Between a robot's hull wall and the bar that holds its camera and lamps, this seal keeps out rain and a cleaning hose; 120 are needed a year. Measured from the bar's centre, the bar is 276 x 48 mm with 6 mm corners, pockets in its back come within 2.5 mm of its edge and 4.55 mm of the four outer screws' centres, and six M3 screws at (±110, ±17) and (±30, -17) mm pass through round stops 6 mm across that hold bar and wall 1 mm apart. The wall has a 36 x 28 mm camera opening centred at (0, 5) and two 8 mm lead holes at (±93, 5), all of which must stay inside the sealed area.

The stops fix a 1 mm gap, so 1.5 mm closed-cell EPDM foam is squeezed by a third. It is laser cut from sheet, which needs no die.

The outline follows the bar, and the rim is 6 mm wide. The camera opening reaches up to 19 mm and the rim begins at 18, so 5 mm still lie on the wall there. On the bar's side the pockets leave only 2.5 mm of full squeeze along the edge, and a hose test must prove it.

Each screw hole could leak too. So the foam widens to a 12 mm disc round every stop, with a 6.2 mm hole that lets the stop through and leaves a ring 2.9 mm wide. At the four outer screws the bar's end pockets cut into that ring's seat, and only 1.45 mm of it is fully squeezed; that is the narrowest place of the seal, and the hose test must prove it too.

The model, in build123d:

```python
"""Lamp gasket."""

from build123d import *

def corners(x, y):
    return [(x, y), (-x, y), (-x, -y), (x, -y)]


EDGE = 0.5  # lead-in on turned edges
FOAM_T, STOP_D = 1.5, {3: 6, 4: 8, 6: 16}  # the foam's thickness before it is squeezed, and the stops' diameter for each screw thread
LAMP_BAR_L = 276
LAMP_BAR_H = 48
LAMP_BAR_SCREWS = corners(110, 17) + [(30, -17), (-30, -17)]


def profile(*points, edge=EDGE):
    """Half section for a revolve about z, from (diameter, z) corners. Outer corners get a chamfer of edge, or of a third number."""
    at = [Vector(p[0] / 2, 0, p[1]) for p in points]
    sense = sum(a.cross(b).Y for a, b in zip(at, at[1:] + at[:1]))
    out = []
    for k, here in enumerate(at):
        before, after = at[k - 1] - here, at[(k + 1) % len(at)] - here
        square = abs(before.normalized().dot(after.normalized())) < 0.01
        size = points[k][2] if len(points[k]) > 2 else edge * (square and min(before.length, after.length) >= 2.5 * edge)
        if size and here.X and after.cross(before).Y * sense > 0:
            out += [here + before.normalized() * size, here + after.normalized() * size]
        else:
            out.append(here)
    return Face(Wire.make_polygon(out))


def top(points, z):
    """Places for holes that are drilled down from z."""
    return [Pos(x, y, z) for x, y in points]


def cut_holes(places, *points):
    tool = Solid.revolve(profile((0, 0), *points, edge=0), 360, Axis.Z)
    with Locations(*places):
        add(tool, mode=Mode.SUBTRACT)


def drill(places, d, depth, point=False):
    cut_holes(places, (d, 0), (d, -depth), (0, -depth - 0.3 * d * point))


with BuildPart() as gasket:
    with BuildSketch():
        RectangleRounded(LAMP_BAR_L, LAMP_BAR_H, 6)
        RectangleRounded(LAMP_BAR_L - 12, LAMP_BAR_H - 12, 3, mode=Mode.SUBTRACT)
        with Locations(*LAMP_BAR_SCREWS):
            Circle(STOP_D[3])
    extrude(amount=FOAM_T)
    drill(top(LAMP_BAR_SCREWS, FOAM_T), STOP_D[3] + 0.2, FOAM_T)

result = gasket.part
```
